- Job: seat one profile rail of a gantry's bridge on a welded square-tube beam, and keep it straight.
- Beam: 150 mm mild steel tube, wall 6, top flat for 126 mm, straight only to 2 mm. The rail's middle lies 25 mm from the beam's middle.
- Rail: 23 wide, 2,440 long, 41 holes at 60 mm pitch. Its M6 screws stand 7 mm out of its underside.
- Guide blocks, 48 wide, run 5 mm above the rail's underside.
- Load: 1.2 kN down in normal work; up to 10 kN sideways if the carriage hits its end stops.
- Dusty hall, 5 to 40 °C.
- 80 a year.

The rail follows whatever it is screwed to, so its seat must be cut after the beam has been welded and stress relieved. I weld on a flat bar of S235, thick enough to lose the beam's 2 mm error, and mill it in place.

The seat ends 10 mm above the beam. The screws go 7 mm into it, seven turns, and stay 3 mm clear of the tube. Threads in the tube's own wall would also break into the closed beam.

Along one side I leave a shoulder 3 mm high and 8.5 mm wide. The rail is pushed against it, which makes it straight without a gauge and backs it against a blow toward that side. The guide blocks clear the shoulder by 2 mm. A width of 40 mm leaves 8.5 mm on both sides of the rail and lies well within the beam's flat.

The model, in build123d:

```python
"""Rail strip."""

from functools import cache
from build123d import *

RAIL = {25: (23, 22, 6, 9), 20: (20, 17.5, 5, 8.5)}
RAIL_PITCH = 60
X_RAIL_L = 2440
STRIP_L = 2440
STRIP_W = 40
STRIP_T = 10
STRIP_H = 13
UP = (0, 0, 1)
RIGHT = (1, 0, 0)
BACK = (0, 1, 0)
STANDING, HANGING = (Align.CENTER, Align.CENTER, Align.MIN), (Align.CENTER, Align.CENTER, Align.MAX)


def row(count, pitch, middle=0):
    return [middle + (i - (count - 1) / 2) * pitch for i in range(count)]


def grid(xs, ys, zs):
    xs, ys, zs = (v if isinstance(v, (list, tuple)) else [v] for v in (xs, ys, zs))
    return [(x, y, z) for x in xs for y in ys for z in zs]


def pair(pitch, middle=0):
    return row(2, pitch, middle)


def place(origin, z=UP, x=None):
    return Plane(origin=origin, z_dir=z, x_dir=x or (BACK if z[0] else RIGHT)).location


def facing(points, way):
    return [place(p, way) for p in points]


def block(x, y, z, mode=Mode.ADD):
    """A box between the limits x, y and z."""
    with Locations([(sum(x) / 2, sum(y) / 2, sum(z) / 2)]):
        Box(abs(x[1] - x[0]), abs(y[1] - y[0]), abs(z[1] - z[0]), mode=mode)


def drilled(points, way, d, depth):
    """Holes in the face that looks that way."""
    with Locations(*facing(points, way)):
        Cylinder(d / 2, depth, align=HANGING, mode=Mode.SUBTRACT)


def rail_holes(length, middle=0):
    return row(round(length / RAIL_PITCH), RAIL_PITCH, middle)


@cache
def make_rail_strip():
    """Milled after welding: a seat, and a shoulder that the rail is pushed against."""
    with BuildPart() as p:
        Box(STRIP_L, STRIP_W, STRIP_H, align=STANDING)
        block(pair(STRIP_L), (-STRIP_W / 2, RAIL[25][0] / 2), (STRIP_T, STRIP_H), Mode.SUBTRACT)
        drilled(grid(rail_holes(X_RAIL_L), 0, STRIP_T), UP, 6, STRIP_T)
    return p.part


result = make_rail_strip()
```
